This part joins four guide blocks to the table of a bench screwdriving machine, moving 15 kg at 600 mm/s; a hand may add 100 N on one side. Measured from its middle and the block tops, the blocks lie at ±33 mm along the travel and ±42 mm across, each with M4 threads on a 26 mm square; the table's two risers, 12 mm wide, stand at ±92 mm across, with M4 screws at ±25 mm along and a 6 mm dowel at +8 mm; a belt clamp hangs below with M4 threads at ±15 mm along, 17.8 mm across, and a 4 mm dowel at +6 mm. Its sides pass through slits from 2 mm below to 9.5 mm above the block tops, and at each end of travel two 15 mm buffers, at ±26 mm across and 7.5 mm up, wait 59 mm from its middle to absorb 2.7 J. Between the slits a cover lies 18 mm above the block tops, with a bar 30 mm wide along its centre only 10 mm above them. The home sensor's flag takes two M3 screws in the part's minus end, at -45 and -53 mm across and 4 mm up.

The slit leaves 9.5 mm above the blocks, so a flat plate 8 mm thick passes with 1.5 mm to spare. I mill it from 6061, 112 x 196 mm.

The worst side load is half the moving weight plus the hand, about 175 N, on a 33 mm overhang beyond the blocks. Over the 112 mm length that gives 175 × 33/1,195 = 5 MPa, so 8 mm is ample.

The buffers' axes lie 0.5 mm below the plate's top, so half of each face would miss it. Four lugs, 15 mm wide and 6 mm thick, rise 7 mm above the plate to meet the whole face, while the push itself goes into the plate. They stop 3 mm short of the buffers in normal running.

The belt clamp's screw heads are sunk 4 mm. The risers' M4 threads go right through, next to tight 6 mm dowel holes. Two M3 threads in one end take the home sensor's flag.

CAD program (build123d, mm):

```python
"""Saddle: x runs along the travel, y across it, z up; z = 0 lies 28 mm below the block tops."""

import math
from dataclasses import dataclass
from build123d import *

UP, DOWN, LEFT, RIGHT, FRONT, BACK = (0, 0, 1), (0, 0, -1), (-1, 0, 0), (1, 0, 0), (0, -1, 0), (0, 1, 0)
CUT = Mode.SUBTRACT
THIN = 1
LEAD_IN = 0.5
PITCH = {3: 0.5, 4: 0.7, 5: 0.8, 6: 1, 8: 1.25, 10: 1.5}  # ISO 261 coarse
CLEARANCE = {3: 3.4, 4: 4.5, 5: 5.5, 6: 6.6, 8: 9, 10: 11}  # ISO 273 medium
COUNTERBORE = {3: 6.5, 4: 8, 5: 9.5, 6: 11}
DOWEL_TIGHT = 5.98
SMALL_SLIP = 4.1
BEAM_Z = (535, 675)
CORE_H = 130
GAUGE = 84
SEAT_T = 8
CARRIAGE_L, SADDLE_L, CARRIAGE_T = 136, 112, 8  # the saddle stops a finger's gap short of the fixed bar that carries the buffers, ISO 13854
BELT_PITCH = 3
TEETH = 24
BELT_BACK = 0.85
PITCH_R = BELT_PITCH * TEETH / (2 * math.pi)
CLAMP_T = 11
END_BUFFER_D = 15
END_BUFFER_V = 26
END_BUFFER_W = 35.5
STRIKER_T = 6


@dataclass(frozen=True)
class Guide:
    """A size of profile rail and its block."""
    width: float
    height: float
    pitch: float
    screw: int
    sink: float
    top: float
    gap: float
    block_w: float
    block_l: float
    steel_l: float
    holes: tuple
    deep: float


RAIL_15 = Guide(15, 15, 60, 4, 5.3, 28, 4.3, 34, 61.4, 39.4, (26, 26), 5)
RAIL_12 = Guide(12, 8, 25, 3, 4.5, 13, 3, 27, 34.7, 21.7, (15, 20), 3.5)


def frame(origin, x, z):
    return Location(Plane(origin, x_dir=x, z_dir=z))


def facing(point, way):
    return Location(Plane(point, z_dir=way))


def both(half):
    return (-half, half)


def corners(a, b, z=0):
    return [(x, y, z) for x in both(a / 2) for y in both(b / 2)]


class Stage:
    """Two rails, four blocks, a carriage and a home sensor about the middle of a travel."""

    def __init__(self, at, guide, travel, pose, length, block_pitch, rail_l, sensor, idler=0, motor=0):
        self.at, self.guide, self.travel, self.length, self.rail_l, self.centres = at, guide, travel, length, rail_l, motor - idler
        self.range = [-travel / 2 - pose, travel / 2 - pose]
        self.carriage = at * Pos(pose, 0, 0)
        self.rails = [at * Pos(0, v, 0) for v in both(GAUGE / 2)]
        self.blocks = [self.carriage * Pos(u, v, 0) for v in both(GAUGE / 2) for u in both(block_pitch / 2)]
        self.sensor, self.flag = at * Pos(*sensor, 0), self.carriage * Pos(-length / 2, sensor[1], guide.top)
        self.idler, self.motor = at * Pos(idler, 0, 0), at * Pos(motor, 0, -SEAT_T)


HEAD_X, BIT_Y, TABLE_Y = -213, 285, 125
Y_SEAT, Y_MID, X_SEAT, Z_SEAT, Z_MID = 144, BIT_Y, 470, 408, 601
Y = Stage(frame((0, Y_MID, Y_SEAT), BACK, UP), RAIL_15, 320, TABLE_Y - Y_MID, SADDLE_L, 66, 470, (-241, -38), idler=-205, motor=254)
X = Stage(frame((0, X_SEAT, BEAM_Z[0] + CORE_H / 2), RIGHT, FRONT), RAIL_15, 440, HEAD_X, CARRIAGE_L, 66, 590, (-301, -38), idler=-270, motor=279)
Z = Stage(frame((HEAD_X, Z_SEAT, Z_MID), DOWN, FRONT), RAIL_12, 100, -10, 76, 41, 178, (-100, -53))
BELT_STAGES = (Y, X)
RISER_X, RISER = 92, (12, 130, 22)
SADDLE_TOP = Y_SEAT + RAIL_15.top + CARRIAGE_T
WING_T = 10
AT_RISERS = [Pos(x, TABLE_Y, SADDLE_TOP) for x in both(RISER_X)]
AT_CLAMPS = [s.carriage * Pos(0, PITCH_R + BELT_BACK, 0) for s in BELT_STAGES]
AT_FLAGS = [s.flag * Pos(0, 0, t / 2) for s, t in ((Y, CARRIAGE_T), (X, CARRIAGE_T), (Z, WING_T))]
FLAG_SIDES = (-1, -1, 1)
TABLE_DOWELS = [at * Pos(0, 8, 0) for at in AT_RISERS]  # from the saddle, through the risers
CLAMP_DOWELS = [at * Pos(6, CLAMP_T / 2, RAIL_15.top) for at in AT_CLAMPS]


class Screws:
    """A pattern of like screws: where their heads bear, which way they come out, and how much they clamp."""

    STANDARDS = {"Cap": "ISO4762", "Button": "ISO7380", "Panel": "ISO7380", "Set": "ISO4026", "Hexagon": "ISO4017"}
    patterns = []

    def __init__(self, kind, d, length, grip, heads, out, places, body="frame"):
        self.kind, self.d, self.length, self.grip, self.body = kind, d, length, grip, body
        self.piece, self.standard = f"{kind} screw M{d}x{length}", f"{self.STANDARDS[kind]} M{d}x{length}"
        self.seats = [at * facing(head, out) for at in (places if isinstance(places, list) else [places]) for head in heads]
        before = sum(len(s.seats) for s in self.patterns if s.piece == self.piece)
        self.names = [f"{self.piece}-{before + k + 1}" for k in range(len(self.seats))]
        self.patterns.append(self)

    def nuts(self, sheet):
        """Places of clinch nuts behind the sheet that the screws go into."""
        return [seat * Pos(0, 0, -self.grip - sheet) * Rot(180, 0, 0) for seat in self.seats]


def block_screws(guide, length, grip, blocks, body):
    return Screws("Cap", guide.screw, length, grip, corners(*guide.holes, guide.top + grip), UP, blocks, body)


BLOCK_SCREWS = [block_screws(RAIL_15, 12, CARRIAGE_T, Y.blocks, "table"), block_screws(RAIL_15, 8, CARRIAGE_T / 2, X.blocks, "head"),
                block_screws(RAIL_12, 10, 7, Z.blocks, "slide")]
RIDERS = ("table", "head", "slide")
FLAG_SCREWS = [Screws("Button", 3, 6, THIN, [(-THIN, side * v, 0) for v in (7, 15)], LEFT, at, body) for at, side, body in zip(AT_FLAGS, FLAG_SIDES, RIDERS)]
CLAMP_SCREWS = [Screws("Cap", 4, 12, CARRIAGE_T / 2, [(u, CLAMP_T / 2, RAIL_15.top + CARRIAGE_T / 2) for u in both(15)], UP, at, body) for at, body in zip(AT_CLAMPS, RIDERS)]
TABLE_SCREWS = Screws("Cap", 4, 35, 27.5, [(0, y, 27.5) for y in both(25)], UP, AT_RISERS, "table")


def block(x, y, z, mode=Mode.ADD):
    """A box between limits."""
    with Locations((sum(x) / 2, sum(y) / 2, sum(z) / 2)):
        Box(abs(x[1] - x[0]), abs(y[1] - y[0]), abs(z[1] - z[0]), mode=mode)


def rounds(places, d, span, mode=Mode.ADD):
    """A cylinder along the z of each place, between two heights."""
    with Locations(*[at * Pos(0, 0, sum(span) / 2) for at in places]):
        Cylinder(d / 2, abs(span[1] - span[0]), mode=mode)


def seats(places, d, depth):
    """Reamed or bored seats under the places, each with its lead-in."""
    rounds(places, d, (-depth, 0), CUT)
    with Locations(*[at * Pos(0, 0, -LEAD_IN / 2) for at in places]):
        Cone(d / 2, d / 2 + LEAD_IN, LEAD_IN, mode=CUT)


def own(places, at):
    """Places in the machine, as seen from a piece's origin."""
    return [at.inverse() * place for place in places]


def turned_over(places):
    return [at * Rot(180, 0, 0) for at in places]


def clear(at, *patterns):
    for screws in patterns:
        rounds(own(screws.seats, at), CLEARANCE[screws.d], (-screws.grip, 0), CUT)


def counterbore(at, *patterns, deep=10):
    for screws in patterns:
        clear(at, screws)
        rounds(own(screws.seats, at), COUNTERBORE[screws.d], (0, deep), CUT)


def blind_threads(mouths, d, engaged):
    """Threads 1.5 pitches past the screw's tip, drilled 2 pitches further."""
    deep = math.ceil(engaged + 1.5 * PITCH[d])
    rounds(mouths, d, (-deep, 0), CUT)
    rounds(mouths, d - PITCH[d], (-deep - 2 * PITCH[d], 0), CUT)


def tap(at, *patterns):
    for screws in patterns:
        blind_threads([seat * Pos(0, 0, -screws.grip) for seat in own(screws.seats, at)], screws.d, screws.length - screws.grip)


def tap_through(at, thickness, *patterns):
    for screws in patterns:
        rounds(own(screws.seats, at), screws.d, (-screws.grip - thickness, -screws.grip), CUT)


def strikers(stage):
    """Lugs at both ends of a carriage, which meet the end buffers."""
    for end in (-1, 1):
        for v in both(END_BUFFER_V):
            block((end * (stage.length / 2 - STRIKER_T), end * stage.length / 2), (v - END_BUFFER_D / 2, v + END_BUFFER_D / 2),
                  (RAIL_15.top, END_BUFFER_W + END_BUFFER_D / 2))


with BuildPart() as saddle:
    block(both(SADDLE_L / 2), both(RISER_X + RISER[0] / 2), (RAIL_15.top, RAIL_15.top + CARRIAGE_T))
    strikers(Y)
    clear(Y.carriage, BLOCK_SCREWS[0])
    counterbore(Y.carriage, CLAMP_SCREWS[0])
    tap_through(Y.carriage, CARRIAGE_T, TABLE_SCREWS)
    tap(Y.carriage, FLAG_SCREWS[0])
    seats(own(TABLE_DOWELS, Y.carriage), DOWEL_TIGHT, CARRIAGE_T)
    seats(turned_over(own(CLAMP_DOWELS[:1], Y.carriage)), SMALL_SLIP, CARRIAGE_T)

result = saddle.part
```
